We need a support for the rear buoyancy block of an underwater inspection vehicle. Two are used per vehicle, 40 a year.

Take the top of the stern floor as zero. The floor is 20 mm thick, and an M6 countersunk screw comes up through it, standing 15 mm proud. The block's underside is at 199 mm. An M6 screw comes down there on the same axis and reaches 13 mm below that level. It passes through a metal sleeve, 9 mm outside and 6.3 mm inside, which must land on the support.

The block pulls upward with at most 30 N per support. A motor cable passes close by, so stay within 30 mm diameter. It lives in sea water down to 150 m and is unscrewed whenever the block comes off.

Thirty newtons is very little, so sea water and repeated unscrewing decide the material. Acetal does not corrode, needs no anode and turns cleanly from bar.

The post is a plain 20 mm round, 199 mm long, which sets the block's height directly. That diameter leaves a broad ring of material round the 9 mm sleeve and stays well inside the 30 mm allowed beside the cable.

Each end has an M6 thread 18 mm deep, so neither the 15 mm nor the 13 mm screw end can bottom before it clamps. Over 13 mm of engagement, 30 N shears the plastic thread at about 30 / (π x 6 x 13) = 0.12 MPa. Tightening will load it more than the float does, so the screws are tightened by hand.

Both ends are alike, with a 0.5 mm chamfer, and the post cannot be fitted upside down.

CAD program (OpenSCAD, mm):

```openscad
// Float post.

$fn = 96;

FLOOR_Z = [65, 85];
MID_BEAM_Z = [234, 284];
PITCH = 1;  // M6
eps = 0.01;

d = 20;
length = MID_BEAM_Z[1] - FLOOR_Z[1];
thread = 6;
depth = 18;
lead = 0.5;


// A hole down from the origin.
module drilled(d, depth) {
    translate([0, 0, -depth])
        cylinder(d = d, h = depth + eps);
}

// Blind thread, drilled two pitches deeper.
module tapped(d, depth) {
    drilled(d, depth);
    drilled(d - PITCH, depth + 2 * PITCH);
}

module rod() {
    rotate_extrude()
        polygon([
            [0, 0],
            [d / 2 - lead, 0],
            [d / 2, lead],
            [d / 2, length - lead],
            [d / 2 - lead, length],
            [0, length]
        ]);
}

difference() {
    rod();
    translate([0, 0, length]) tapped(thread, depth);
    rotate([180, 0, 0]) tapped(thread, depth);
}
```
